Please design the nose, deck and hood of a toy mining truck: one green piece, 300,000 a year. Sizes in mm; x from the middle (left positive), y rearward from the front axle, z from the floor.

It sits on the frame at z 14.8 and is held by two 3.0 sockets at x 0, y ±4.5, which spring open in x. The frame fills x ±7 from y -7.8 back, and x ±11.8 from y 7.7 to 14.8. The front tyres, 14.3 in diameter, turn about z 7.15 between x 11.8 and 16.0 on each side.

The cab stands at z 16.2, 6.7 wide over x 12, from y -6.1 to 3.25. Its seat is 4.2 (x) by 6.7, 2.7 deep, over x 12, y -4.7 to 2.0, with the inner front corner cut by 1.4; its side walls spring.

The tipping bed begins at y 9.1, and its shelf passes over at z 24.0. A child leaning on the roof can push that shelf down with 50 N.

In front, provide the series' opening, 9.7 by 2.8, to grip a tab 9 wide and 2.1 thick, 3 deep. Fingers are the only tool.

One ABS shell, injection moulded and cored from below, covers the whole front. The tool opens vertically, and a single front slide forms the grille, tab socket, lamps and bumper.

The deck spans z 14.8 to 16.2 and clears the tyres by 0.5. Two pegs hang from drafted posts inside. They are oval, 3.14 across x and 2.8 along y, so they press only where the sockets can spring.

The cab's post is 2.6 high, so the cab lands on the deck before the post bottoms. Six round lands do the gripping, with 0.12 interference between the springy sides and 0.02 lengthwise. The post's cut corner allows one way round.

A wide back wall rises to z 23.8. It leaves the shelf 0.2 free in play, and catches it when someone leans on the roof.

Four pads in the tab socket stand 2.1 apart in front and 2.0 at 3 deep, so the grip builds towards the tab's tip.

The part in build123d (millimetres):

```python
"""Front body. Deck, fenders, bumper, hood, air cleaner and back wall in one shell, cored from below."""

from math import radians, tan
from build123d import *

WALL = 1.2
CORED_WALL = 1.3  # at the mouth of a pocket whose wall thins with the draft
RIB = 1.0
DRAFT = 1  # degrees, on show faces and deep cores
CORE_DRAFT = 2  # degrees, in pockets
RELIEF_DRAFT = 5  # degrees, round shallow panels and grooves
CORNER_R = 0.5  # upright inside corners
ROOT_R = 0.35  # where a wall or boss meets its floor
EDGE = 0.35  # the chamfer on the bodywork
RELIEF = 0.35  # depth of the grille cells
GAP = 0.1  # between faces that must not touch
REACH = 50  # far enough to pass through the whole truck
SOCKET_D = 3.0
GRIP = 0.14  # interference across a peg's root; the draft leaves 0.09 at its tip
PEG_LENGTH, PEG_DRAFT, PEG_POST_D = 3.0, 0.5, 3.3
LEAD_IN = 0.3
FRAME_TOP = 14.8
BODY_PEGS_Y = (-4.5, 4.5)
DECK_HALF, DECK_TOP, DECK_REAR = 15.7, 16.2, 9.0
FENDER_FRONT, FENDER_KNEE, ARCH_TOP_Y = -9.8, 12.8, -4.1
BUMPER_HALF, BUMPER_Z = 13.7, (6.0, 9.35)
BUMPER_FRONT, BUMPER_REAR, BUMPER_BOW = -15.3, -8.35, 1.1
FOG_LAMP_D, FOG_LAMP_Z, FOG_LAMP_Y, FOG_LAMP_RISE = 1.4, 7.65, -14.15, 0.25
LAMP_X, LAMP_Z = 11.65, 13.2
BEZEL_D, BEZEL_HEIGHT, BEZEL_CHAMFER = 4.0, 0.6, 0.15
LENS_D, LENS_RISE = 3.3, 0.3
HOOD_HALF, HOOD_FRONT = 8.3, -13.4
HOOD_EAVE, HOOD_CROWN = 18.7, 19.7
GRILLE_WIDTH, GRILLE_Z, GRILLE_CELLS, GRILLE_BAR = 12.2, (9.85, 14.05), (4, 3), 0.35
PORT_WIDTH, PORT_Z, PORT_CHAMFER = 9.7, (14.75, 17.55), 0.2
PORT_DEPTH = 3.6
PORT_PAD_X, PORT_PAD = (1.55, 3.6), 0.15
VENT_WIDTH, VENT_DEPTH, VENT_CORNER_R = 12.0, 0.45, 0.2
VENT_FOOT, VENT_HEAD = (17.9, 18.05), (18.55, 19.0)  # at the ends and in the middle
VENT_BARS, VENT_BAR_PITCH, VENT_BAR, VENT_BAR_HEIGHT = 3, 3.0, 0.6, 0.3
BACK_WALL_HALF, BACK_WALL_FRONT, BACK_WALL_TOP = 14.9, 3.85, 23.8
BULKHEAD_X, BULKHEAD_FRONT = (-6.9, 8.3), -0.3
SILENCER_X, SILENCER_TOP, SILENCER_R = (-14.6, -11.4), 19.0, 1.0
SILENCER_FRONT, SILENCER_BOW = -7.2, 0.6
SILENCER_ROOF = 17.2  # inside
SILENCER_CAP_Y, SILENCER_CAP_TOP = -1.65, 19.15
CLEANER_X, CLEANER_Y = -11.0, 1.9
CLEANER_D, CLEANER_TOP, STACK_D = 5.2, 20.85, 3.6
FLUE = 1.4  # width of the core in the stack
CAB_X = 12.0
SEAT_WIDTH, SEAT_Y, SEAT_R = 4.2, (-4.7, 2.0), 0.7  # takes the deck's post
SEAT_KEY = 1.4  # the cut corner that lets the cab on one way round only
POST_HEIGHT, POST_LAND_R, POST_LAND_PITCH = 2.6, 1.0, 1.9
POST_GRIP = (0.12, 0.02)  # interference between the springy flanks, and between the stiff ends
UP = (0, 0, 1)
DOWN = (0, 0, -1)
REARWARD = (0, 1, 0)
FORWARD = (0, -1, 0)
LEFT = (1, 0, 0)
UPSIDE_DOWN = (180, 0, 0)
SIDES = (-1, 1)


def lean(height, angle=DRAFT):
    """How far a face at that angle leans over a height."""
    return height * tan(radians(angle))


def across(half, middle=0):
    return middle - half, middle + half


def inside(span, wall):
    return span[0] + wall, span[1] - wall


def both_sides(points):
    """The points of one half, followed by their mirror images."""
    return points + [(-u, v) for u, v in reversed(points)]


def plan(z):
    return Plane.XY.offset(z)


def front(y):
    return Plane.XZ.offset(-y)


def side(x=0):
    return Plane.YZ.offset(x)


def rectangle(plane, u, v, radius=0):
    """A sketch that spans u and v on a plane."""
    with BuildSketch(plane) as sketch:
        with Locations((sum(u) / 2, sum(v) / 2)):
            Rectangle(abs(u[1] - u[0]), abs(v[1] - v[0]))
        if radius:
            fillet(sketch.vertices(), radius)
    return sketch.sketch


def outline(plane, points):
    """A closed sketch through points; a point in a list of its own is the middle of an arc."""
    with BuildSketch(plane) as sketch:
        with BuildLine():
            for before, point, after in zip(points[-1:] + points, points, points[1:] + points[:1]):
                if isinstance(point, list):
                    ThreePointArc(before, point[0], after)
                elif not isinstance(after, list):
                    Line(point, after)
        make_face()
    return sketch.sketch


def block(x, y, z, draft=DRAFT, radius=0):
    """A drafted block that is x by y at z[0] and narrows toward z[1]."""
    shrink = lean(abs(z[1] - z[0]), draft)
    with BuildPart() as part:
        wide = rectangle(plan(z[0]), x, y, radius and radius + shrink)
        narrow = rectangle(plan(z[1]), inside(sorted(x), shrink), inside(sorted(y), shrink), radius)
        loft([wide, narrow], ruled=True)
    return part.part


def pocket(x, y, z, draft=CORE_DRAFT):
    """The room that a core leaves, from its mouth at z[0] to its rounded floor at z[1]."""
    with BuildPart() as part:
        add(block(x, y, z, draft, CORNER_R))
        fillet(part.faces().sort_by(Axis.Z, reverse=z[1] > z[0])[0].edges(), ROOT_R)
    return part.part


def dome(d, rise):
    """A shallow spherical cap on z = 0."""
    with BuildPart() as part:
        with BuildSketch(Plane.XZ):
            with BuildLine():
                Polyline((0, rise), (0, 0), (d / 2, 0))
                RadiusArc((0, rise), (d / 2, 0), (d**2 / 4 + rise**2) / (2 * rise))
            make_face()
        revolve()
    return part.part


def peg(turn=0):
    """An oval peg along z, with a lead-in. It grips along x, or along y if turned by 90."""
    with BuildPart() as part:
        with BuildSketch():
            SlotOverall(SOCKET_D + GRIP, SOCKET_D - 2 * GAP, rotation=turn)
        extrude(amount=PEG_LENGTH, taper=PEG_DRAFT)
        chamfer(part.faces().sort_by(Axis.Z)[-1].edges(), LEAD_IN)
    return part.part


def deck():
    """The deck and the two fender plates that hang from its front edge."""
    plate_rear = FENDER_FRONT + WALL
    section = [(BUMPER_HALF - EDGE, BUMPER_Z[1] - 2 * EDGE), (DECK_HALF - lean(DECK_TOP - FENDER_KNEE), FENDER_KNEE), (DECK_HALF, DECK_TOP)]
    arch = [(plate_rear - lean(FRAME_TOP), 0), (plate_rear, FRAME_TOP), (DECK_REAR - EDGE, FRAME_TOP), (DECK_REAR, FRAME_TOP + EDGE), (DECK_REAR, 0)]
    with BuildPart() as part:
        extrude(outline(front(FENDER_FRONT), both_sides(section)), DECK_REAR - FENDER_FRONT, dir=REARWARD)
        front_edges = part.faces().sort_by(Axis.Y)[0].edges().sort_by(Axis.Z)[1:-1]
        chamfer(front_edges + part.faces().sort_by(Axis.Z)[-1].edges(), EDGE)
        extrude(outline(side(), arch), REACH, both=True, mode=Mode.SUBTRACT)
    return part.part


def bumper():
    """The bowed bumper, and the gussets that tie its ends to the deck. Sides and top also draw toward the nose."""
    foot, top = BUMPER_Z
    joint, corner = FENDER_FRONT + EDGE, BUMPER_FRONT + BUMPER_BOW
    half, reach = BUMPER_HALF + lean(FRAME_TOP - top), BUMPER_FRONT - 1
    flank = [(half - lean(joint - reach), reach), (half - lean(joint), 0)]
    bow = [(BUMPER_HALF - EDGE - GAP, corner), (BUMPER_HALF + EDGE, corner + 2 * EDGE + GAP), (BUMPER_HALF + EDGE, 0)]
    profile = [(reach, foot), (BUMPER_REAR - lean(top - foot), foot), (BUMPER_REAR, top), (ARCH_TOP_Y, FRAME_TOP), (joint, FRAME_TOP),
               (joint, top + lean(joint - HOOD_FRONT) / 2), (reach, top - lean(HOOD_FRONT - reach + (joint - HOOD_FRONT) / 2))]
    with BuildPart() as part:
        extrude(outline(plan(FRAME_TOP), both_sides(flank)), FRAME_TOP - foot, dir=DOWN, taper=DRAFT)
        extrude(outline(plan(0), both_sides(bow) + [[(0, BUMPER_FRONT)]]), REACH, dir=UP, mode=Mode.INTERSECT)
        extrude(outline(side(), profile), REACH, both=True, mode=Mode.INTERSECT)
        chamfer(part.edges().filter_by(lambda e: abs(e.center().Z - top) < EDGE and e.center().Y < joint - EDGE), EDGE)
        chamfer(part.faces().sort_by(Axis.Z)[0].edges(), EDGE / 2)
    return part.part


def hood():
    """The crowned engine hood; it narrows toward the nose and toward the top."""
    foot, rear = BUMPER_Z[1] - EDGE, BACK_WALL_FRONT + EDGE
    widest = HOOD_HALF + lean(FENDER_FRONT - HOOD_FRONT)
    with BuildPart() as part:
        extrude(outline(plan(foot), both_sides([(HOOD_HALF - lean(1), HOOD_FRONT - 1), (HOOD_HALF + lean(rear - HOOD_FRONT), rear)])), HOOD_CROWN + 1 - foot, dir=UP, taper=DRAFT)
        crown = both_sides([(widest + EDGE, HOOD_EAVE - GAP), (widest + EDGE, 0)]) + [[(0, HOOD_CROWN)]]
        extrude(outline(front(HOOD_FRONT), crown), REACH, dir=REARWARD, mode=Mode.INTERSECT)
        chamfer(part.edges().filter_by(lambda e: e.center().Z > foot + 1 and e.center().Y < 0), EDGE)
    return part.part


def silencers():
    """Two rounded housings on the right deck. The inner one runs into the hood; the outer one has a square rear cap."""
    x0, x1 = SILENCER_X
    foot, corner, rear = DECK_TOP - EDGE, SILENCER_FRONT + SILENCER_BOW, BACK_WALL_FRONT + EDGE
    ends = [(x0, rear), (x0, corner), [((x0 + x1) / 2, SILENCER_FRONT)], (x1, corner), [((x1 - HOOD_HALF) / 2, SILENCER_FRONT + GAP)],
            (BULKHEAD_X[0] + EDGE, SILENCER_FRONT + GAP), (0, SILENCER_FRONT + GAP), (0, rear)]
    with BuildPart() as cap:
        add(block((x0 - GAP / 2, x1), (SILENCER_CAP_Y, rear), (foot, SILENCER_CAP_TOP)))
        chamfer(cap.edges().group_by(Axis.Z)[-1].sort_by(Axis.X)[0], EDGE * 2 / 3)
    with BuildPart() as part:
        for x in ((x0, x1 + GAP), (x1 - GAP, BULKHEAD_X[0] + SILENCER_R)):
            extrude(rectangle(front(rear), x, (FRAME_TOP, SILENCER_TOP), SILENCER_R), REACH, dir=FORWARD)
        extrude(outline(plan(foot), ends), SILENCER_TOP - FRAME_TOP, dir=UP, taper=DRAFT, mode=Mode.INTERSECT)
        add(cap.part)
    return part.part


def air_cleaner():
    """A drum with a narrower stack; both run back into the wall."""
    foot, rear = SILENCER_TOP - SILENCER_R, BACK_WALL_FRONT + 2 * EDGE
    with BuildPart() as part:
        for d, top in ((CLEANER_D, CLEANER_TOP), (STACK_D, BACK_WALL_TOP)):
            x0, x1 = across(d / 2, CLEANER_X)
            extrude(outline(plan(foot), [(x0, rear), (x0, CLEANER_Y), [(CLEANER_X, CLEANER_Y - d / 2)], (x1, CLEANER_Y), (x1, rear)]), top - foot, dir=UP, taper=DRAFT)
            chamfer(part.faces().sort_by(Axis.Z)[-1].edges().sort_by(Axis.Y)[:-1], EDGE / 2)
    return part.part


def upright(x, y):
    """A wall on the deck, with chamfered front corners."""
    (x0, x1), (y0, y1), foot = x, y, DECK_TOP - EDGE
    with BuildPart() as part:
        extrude(outline(plan(foot), [(x0, y1), (x0, y0 + EDGE), (x0 + EDGE, y0), (x1 - EDGE, y0), (x1, y0 + EDGE), (x1, y1)]), BACK_WALL_TOP - foot, dir=UP, taper=DRAFT)
    return part.part


def headlight():
    """A domed lens in a chamfered bezel, along z."""
    rim = BEZEL_D / 2
    neck = rim - lean(BEZEL_HEIGHT, RELIEF_DRAFT)
    with BuildPart() as part:
        revolve(outline(Plane.XZ, [(0, 0), (rim, 0), (neck, BEZEL_HEIGHT - BEZEL_CHAMFER), (neck - BEZEL_CHAMFER, BEZEL_HEIGHT), (0, BEZEL_HEIGHT)]))
        with Locations((0, 0, BEZEL_HEIGHT)):
            add(dome(LENS_D, LENS_RISE))
    return part.part


def port():
    """The room in the front socket, less its four gripping pads."""
    rise, end = PORT_CHAMFER + PORT_PAD, HOOD_FRONT + PORT_DEPTH
    with BuildPart() as part:
        extrude(rectangle(front(HOOD_FRONT), across(PORT_WIDTH / 2), PORT_Z), PORT_CHAMFER, dir=REARWARD, taper=45)
        extrude(part.faces().sort_by(Axis.Y)[-1], PORT_DEPTH - PORT_CHAMFER, dir=REARWARD, taper=DRAFT)
        for z, way in zip(PORT_Z, (1, -1)):
            pad = [(HOOD_FRONT, z), (HOOD_FRONT + lean(rise, 40), z + way * rise), (end, z + way * (rise + lean(PORT_DEPTH))), (end, z)]
            for x in (PORT_PAD_X[0], -PORT_PAD_X[1]):
                extrude(outline(side(x), pad), PORT_PAD_X[1] - PORT_PAD_X[0], dir=LEFT, mode=Mode.SUBTRACT)
    return part.part


def cab_seat(plane, x, play=0):
    """The oblong of the cab's seat about x, less play all round, with its inner front corner cut as a key."""
    (x0, x1), (y0, y1) = across(SEAT_WIDTH / 2 - play, x), inside(SEAT_Y, play)
    key = SEAT_KEY - play * tan(radians(45 / 2))
    with BuildSketch(plane) as sketch:
        Polygon((x0 + key, y0), (x1, y0), (x1, y1), (x0, y1), (x0, y0 + key), align=None)
        fillet(sketch.vertices(), SEAT_R)
    return sketch.sketch


def cab_post():
    """The post that keys the cab. Round lands run up its whole height and grip between the cab's walls."""
    (x0, x1), (y0, y1) = across((SEAT_WIDTH + POST_GRIP[0]) / 2 - POST_LAND_R, CAB_X), inside(SEAT_Y, POST_LAND_R - POST_GRIP[1] / 2)
    lands = [(x, y) for x in (x0, x1) for y in across(POST_LAND_PITCH / 2, sum(SEAT_Y) / 2)] + [(CAB_X + SEAT_KEY / 4, y) for y in (y0, y1)]
    with BuildPart() as land:
        Cone(POST_LAND_R, POST_LAND_R - lean(POST_HEIGHT, PEG_DRAFT), POST_HEIGHT, align=(Align.CENTER, Align.CENTER, Align.MIN))
        chamfer(land.faces().sort_by(Axis.Z)[-1].edges(), LEAD_IN + 2 * GAP)
    with BuildPart() as part:
        extrude(cab_seat(plan(DECK_TOP), CAB_X, GAP), POST_HEIGHT, dir=UP)
        chamfer(part.faces().sort_by(Axis.Z)[-1].edges(), LEAD_IN)
        with Locations(*[(x, y, DECK_TOP) for x, y in lands]):
            add(land.part)
    return part.part


with BuildPart() as body:
    add([deck(), bumper(), hood(), silencers(), air_cleaner()])
    add(upright(across(BACK_WALL_HALF), (BACK_WALL_FRONT, DECK_REAR - EDGE)))
    add(upright(BULKHEAD_X, (BULKHEAD_FRONT, BACK_WALL_FRONT + WALL)))
    add(cab_post())

    # Grille
    columns, rows = GRILLE_CELLS
    pitch = (GRILLE_WIDTH + GRILLE_BAR) / columns, (GRILLE_Z[1] - GRILLE_Z[0] + GRILLE_BAR) / rows
    with BuildSketch(front(HOOD_FRONT)):
        with Locations((0, sum(GRILLE_Z) / 2)), GridLocations(*pitch, columns, rows):
            Rectangle(pitch[0] - GRILLE_BAR, pitch[1] - GRILLE_BAR)
    extrude(amount=-RELIEF, taper=RELIEF_DRAFT, mode=Mode.SUBTRACT)

    # Socket, and the curved vent with its bars above it
    add(port(), mode=Mode.SUBTRACT)
    x0, x1 = across(VENT_WIDTH / 2)
    vent = [(x0, VENT_FOOT[0]), [(0, VENT_FOOT[1])], (x1, VENT_FOOT[0]), (x1, VENT_HEAD[0]), [(0, VENT_HEAD[1])], (x0, VENT_HEAD[0])]
    with BuildPart(mode=Mode.SUBTRACT) as slot:
        extrude(outline(front(HOOD_FRONT), vent), VENT_DEPTH, dir=REARWARD)
        fillet(slot.edges().filter_by(Axis.Y), VENT_CORNER_R)
    with BuildSketch(front(HOOD_FRONT + VENT_DEPTH)):
        with Locations((0, (VENT_FOOT[0] + VENT_HEAD[1]) / 2)), GridLocations(VENT_BAR_PITCH, 0, VENT_BARS, 1):
            Rectangle(VENT_BAR, VENT_HEAD[1] - VENT_FOOT[0] + 2 * GAP)
    extrude(amount=VENT_BAR_HEIGHT, taper=RELIEF_DRAFT)

    # Headlights, and the domed lamps sunk in the bumper
    for x in across(LAMP_X):
        with Locations(Plane((x, FENDER_FRONT, LAMP_Z), z_dir=FORWARD)):
            add(headlight())
        with Locations(Plane((x, FOG_LAMP_Y, FOG_LAMP_Z), z_dir=FORWARD)):
            Cone(FOG_LAMP_D / 2, FOG_LAMP_D / 2 + lean(BUMPER_BOW, RELIEF_DRAFT), BUMPER_BOW, align=(Align.CENTER, Align.CENTER, Align.MIN), mode=Mode.SUBTRACT)
            add(dome(FOG_LAMP_D - GAP, FOG_LAMP_RISE))

    # Coring of the bumper and behind the fenders
    foot, end, inner = BUMPER_Z[0], BUMPER_HALF - CORED_WALL, HOOD_HALF - WALL
    nose = BUMPER_FRONT + CORED_WALL
    shape = both_sides([(end, nose + BUMPER_BOW + RELIEF), (end, FENDER_FRONT - GAP)]) + [[(0, nose)]]
    extrude(outline(plan(foot), shape), BUMPER_Z[1] - CORED_WALL - foot, dir=UP, taper=CORE_DRAFT, mode=Mode.SUBTRACT)
    add(block(across(end), (FENDER_FRONT + WALL, REACH), (foot, FRAME_TOP), radius=CORNER_R), mode=Mode.SUBTRACT)

    # Coring of the nose, which rises on both sides of the socket
    behind_grille = HOOD_FRONT + WALL + RELIEF
    add(pocket(across(inner), (behind_grille, 0), (foot, PORT_Z[0] - RIB), DRAFT), mode=Mode.SUBTRACT)
    for way in SIDES:
        x = (way * (PORT_WIDTH / 2 - PORT_CHAMFER + RIB), way * inner)
        add(pocket(x, (behind_grille + 2 * CORNER_R, ARCH_TOP_Y - 2 * WALL), (foot, HOOD_EAVE - WALL), DRAFT), mode=Mode.SUBTRACT)

    # Coring above the deck; the walls left between the pockets carry the pegs
    ceiling, (front_peg, rear_peg) = BACK_WALL_TOP - WALL, BODY_PEGS_Y
    wall_front, wall_rear = across(WALL / 2, rear_peg)
    under_hood = hood().translate((0, 0, -CORED_WALL))
    for y in ((HOOD_FRONT + PORT_DEPTH + CORED_WALL + GAP, front_peg - RIB / 2), (front_peg + RIB / 2, BULKHEAD_FRONT)):
        add(pocket(across(inner), y, (FRAME_TOP, HOOD_CROWN)) & under_hood, mode=Mode.SUBTRACT)
    pockets = [(inside(BULKHEAD_X, WALL), (BULKHEAD_FRONT + WALL, wall_front), (FRAME_TOP, ceiling), DRAFT),
               (across(BACK_WALL_HALF - WALL), (wall_rear, DECK_REAR - EDGE - WALL), (FRAME_TOP, ceiling), DRAFT),
               (across(FLUE / 2, CLEANER_X), (CLEANER_Y - FLUE / 2, wall_front - 2 * ROOT_R), (SILENCER_ROOF, ceiling), DRAFT),
               (across(SEAT_WIDTH / 2 - WALL, CAB_X), (SEAT_Y[0] + SEAT_KEY, SEAT_Y[1] - WALL), (FRAME_TOP, DECK_TOP + POST_HEIGHT - WALL))]
    for room in pockets:
        add(pocket(*room), mode=Mode.SUBTRACT)

    # Coring of the silencers, whose front corner stays clear of the gusset
    outer, tip = SILENCER_X[0] + WALL, SILENCER_FRONT + SILENCER_BOW + WALL
    with BuildPart(mode=Mode.SUBTRACT) as room:
        shape = [(outer, wall_front), (outer, SILENCER_CAP_Y), (SILENCER_X[1], tip), (-HOOD_HALF, tip), (-HOOD_HALF, wall_front)]
        extrude(outline(plan(FRAME_TOP), shape), SILENCER_ROOF - FRAME_TOP, dir=UP, taper=CORE_DRAFT)
        fillet(room.edges().filter_by(lambda e: e.center().Z > FRAME_TOP + GAP), ROOT_R)

    # Two pegs into the chassis, each on a drafted post
    for y, root in ((front_peg, HOOD_CROWN - WALL / 2), (rear_peg, ceiling + WALL / 2)):
        with Locations((0, y, FRAME_TOP)):
            Cone(PEG_POST_D / 2, PEG_POST_D / 2 + lean(root - FRAME_TOP), root - FRAME_TOP, align=(Align.CENTER, Align.CENTER, Align.MIN))
            add(peg(), rotation=UPSIDE_DOWN)

result = body.part
```
